- This is the last gear of a small geared motor. It turns a cross axle that the user pushes through it.
- Datum: the output axis; z = 0 at the housing's seam.
- Axle: 4.8 mm across, ribs 1.8 mm thick. It must be gripped, yet slide in by hand.
- Driving gear: 26 teeth, module 0.8, 18.8 mm away, teeth from z = -4.3 to 1.4.
- Housing: a round hole of 9.25 mm in each wall, from 4.7 to 6.2 mm either side of the seam. Inside, there is room to a radius of 10.5 mm.
- A red hub goes on each end, from 6.5 to 11.8 mm off the seam. Its bore is 8.16 mm at the inner end, with two flats 7.16 mm apart there, facing 45° from the axle's ribs; it narrows outward with 0.6° of draft.
- Torque: 0.2 N·m running, 0.4 stalled, at up to 165 rpm.
- Greased, indoors; 100,000 a year.

One piece has to be gear, bearing journal and axle socket. Moulded acetal does all three: it slides well in plain bores and springs enough to grip an axle.

The centre distance gives 21 teeth. At stall they carry 0.4 / 0.0084 = 48 N over a 5.7 mm face, about 30 MPa at the root.

Journals of 9 mm run in the 9.25 mm holes, and shoulders at 4.6 mm leave 0.1 mm of end play on each side. The ends are 8.2 mm spigots with flats 7.2 mm apart, a light press in the hubs. The flats lie between the arms of the cross, where there is most material.

The middle 10 mm of the cross bore is straight, and its 1.85 mm slots carry the torque. Only the middle 2 mm grips, at 4.75 mm across; the rest of the straight length is 4.9 mm across and clears the rib tips. The mouths are wider and drafted, so two core pins pull freely. A groove between journal and rim keeps the wall even. The gated end stops 0.4 mm below the hub's face, which hides the scar.

The grip is short so that the axle slides in by hand. It is 0.05 mm tight, which presses an acetal axle's four rib tips with about 10 MPa; at a friction of 0.2 the push is 4 × 1.8 × 2 × 10 × 0.2 = 29 N, where a hand manages some 50 N. A grip over the whole 10 mm would take 144 N.

CAD program (build123d, mm):

```python
"""Output gear."""

import math
from build123d import *

AXLE, AXLE_RIB = 4.8, 1.8
BUSH_PRESS = 0.05
RIB_PLAY = 0.05
DRAFT = 0.6
BACKLASH, ROOT_ROUND = 0.16, 0.45  # of the module
Z = Vector(0, 0, 1)


def polar(r, angle):
    return Vector(r * math.cos(math.radians(angle)), r * math.sin(math.radians(angle)), 0)


def cross(d, rib):
    with BuildSketch() as sketch:
        Rectangle(d + 1, rib)
        Rectangle(rib, d + 1)
        Circle(d / 2, mode=Mode.INTERSECT)
    return sketch.sketch


def turned(points):
    """A solid of revolution about z through (r, z) points."""
    with BuildPart() as part:
        with BuildSketch(Plane.XZ):
            with BuildLine():
                Polyline(*points, close=True)
            make_face()
        revolve(axis=Axis.Z)
    return part.part


def prism(sketch, z0, z1, draft=DRAFT):
    """The sketch at z0, drawn to z1 with draft."""
    with BuildPart() as part:
        extrude(Pos(0, 0, z0) * sketch, amount=abs(z1 - z0), dir=(0, 0, math.copysign(1, z1 - z0)), taper=draft)
    return part.part


def axle_bore(length):
    """The axle's cross bore, along x; it grips, so it has no draft."""
    with BuildPart() as part:
        with BuildSketch(Plane.YZ):
            add(cross(AXLE - BUSH_PRESS, AXLE_RIB + RIB_PLAY))
        extrude(amount=length / 2 + 0.1, both=True)
    return part.part


def half_tooth(module, teeth, shift, r):
    """Half the angle of an involute tooth at radius r, in degrees; 20 degree pressure angle."""
    alpha = math.radians(20)
    base = module * teeth / 2 * math.cos(alpha)
    roll = math.acos(min(base / r, 1))
    thickness = math.pi / 2 + 2 * shift * math.tan(alpha) - BACKLASH / 2
    return math.degrees(thickness / teeth + math.tan(alpha) - alpha - math.tan(roll) + roll)


def tooth_radii(module, teeth, shift):
    """Root, start of the involute, and tip."""
    pitch = module * teeth / 2
    root = pitch + (shift - 1.25) * module
    return root, max(root, pitch * math.cos(math.radians(20))), pitch + (shift + 0.9) * module


def gear_face(module, teeth, shift):
    """A tooth points along x; the root of each gap is one full round."""
    root, foot, tip = tooth_radii(module, teeth, shift)
    foot = max(foot, root + ROOT_ROUND * module)
    flank = [(r, half_tooth(module, teeth, shift, r)) for r in (foot, foot + 0.4 * (tip - foot), tip)]
    edges, step, low = [], 360 / teeth, flank[0][1]
    for a in (k * step for k in range(teeth)):
        edges += [Edge.make_three_point_arc(*(polar(r, a + way * t) for r, t in flank)) for way in (-1, 1)]
        edges.append(Edge.make_line(polar(tip, a - flank[-1][1]), polar(tip, a + flank[-1][1])))
        edges.append(Edge.make_three_point_arc(polar(foot, a + low), polar(root, a + step / 2), polar(foot, a + step - low)))
    return Face(Wire.combine(edges)[0])


def toothed(module, teeth, shift, z0, z1):
    return Solid.extrude(Pos(0, 0, z0) * gear_face(module, teeth, shift), Z * (z1 - z0))


WALL = 1.5
HUB, HUB_JOURNAL, HUB_SPIGOT, HUB_FLATS, HUB_INNER, HUB_OUTER = 24, 9, 8.2, 7.2, 6.5, 11.8
ARM_TIER = [(0, 0, HUB / 2), (10.5, -40, 4.5), (31, -40, 4.5), (29, -21, 4.5)], 6.2
TRAIN_MODULE = 0.8
WIDE_FACE = 5.7
TRAIN_LOW = -4.3
OUTPUT_TEETH = 21


def spigot_outline(grow=0):
    with BuildSketch() as sketch:
        Circle(HUB_SPIGOT / 2 + grow)
        Rectangle(HUB_FLATS + 2 * grow, HUB, rotation=45, mode=Mode.INTERSECT)
    return sketch.sketch


OUTPUT_PARTING = TRAIN_LOW + WIDE_FACE
OUTPUT_GRIP, OUTPUT_STRAIGHT, OUTPUT_RIM, OUTPUT_WEB = 2, 10, (6.2, 7.2), 2
OUTPUT_GATE_END = HUB_OUTER - 0.4  # the end with the gate's scar lies below the hub's face

shoulder, r, web = ARM_TIER[1] - WALL - 0.1, HUB_JOURNAL / 2, OUTPUT_PARTING - OUTPUT_WEB
with BuildPart() as part:
    add(toothed(TRAIN_MODULE, OUTPUT_TEETH, 0, TRAIN_LOW, OUTPUT_PARTING))
    add(turned([(0, -HUB_INNER), (r, -HUB_INNER), (r, -shoulder), (OUTPUT_RIM[1] - 0.1, -shoulder), (OUTPUT_RIM[1], TRAIN_LOW), (r + 0.75, OUTPUT_PARTING), (r + 0.7, shoulder),
                (r, shoulder), (r, HUB_INNER), (0, HUB_INNER)]))
    # a groove cores out the wheel between journal and rim
    add(turned([(r, -shoulder), (OUTPUT_RIM[0], -shoulder), (OUTPUT_RIM[0] - 0.06, web), (r + 0.06, web)]), mode=Mode.SUBTRACT)
    add([prism(spigot_outline(), HUB_INNER, OUTPUT_GATE_END), prism(spigot_outline(), -HUB_INNER, -HUB_OUTER)])
    # a short land in the middle grips the axle, which still slides in by hand; beside it the bore clears the rib tips,
    # and its straight slots carry the torque; the mouths have draft and clear the axle
    add(Rot(0, 90, 0) * axle_bore(2 * HUB_OUTER), mode=Mode.SUBTRACT)
    add([prism(cross(AXLE + 0.1, AXLE_RIB + RIB_PLAY), way * HUB_OUTER, way * OUTPUT_GRIP / 2, 0) for way in (1, -1)], mode=Mode.SUBTRACT)
    add([prism(cross(AXLE + 0.3, AXLE_RIB + 0.4), way * HUB_OUTER, way * OUTPUT_STRAIGHT / 2) for way in (1, -1)], mode=Mode.SUBTRACT)

result = part.part
```
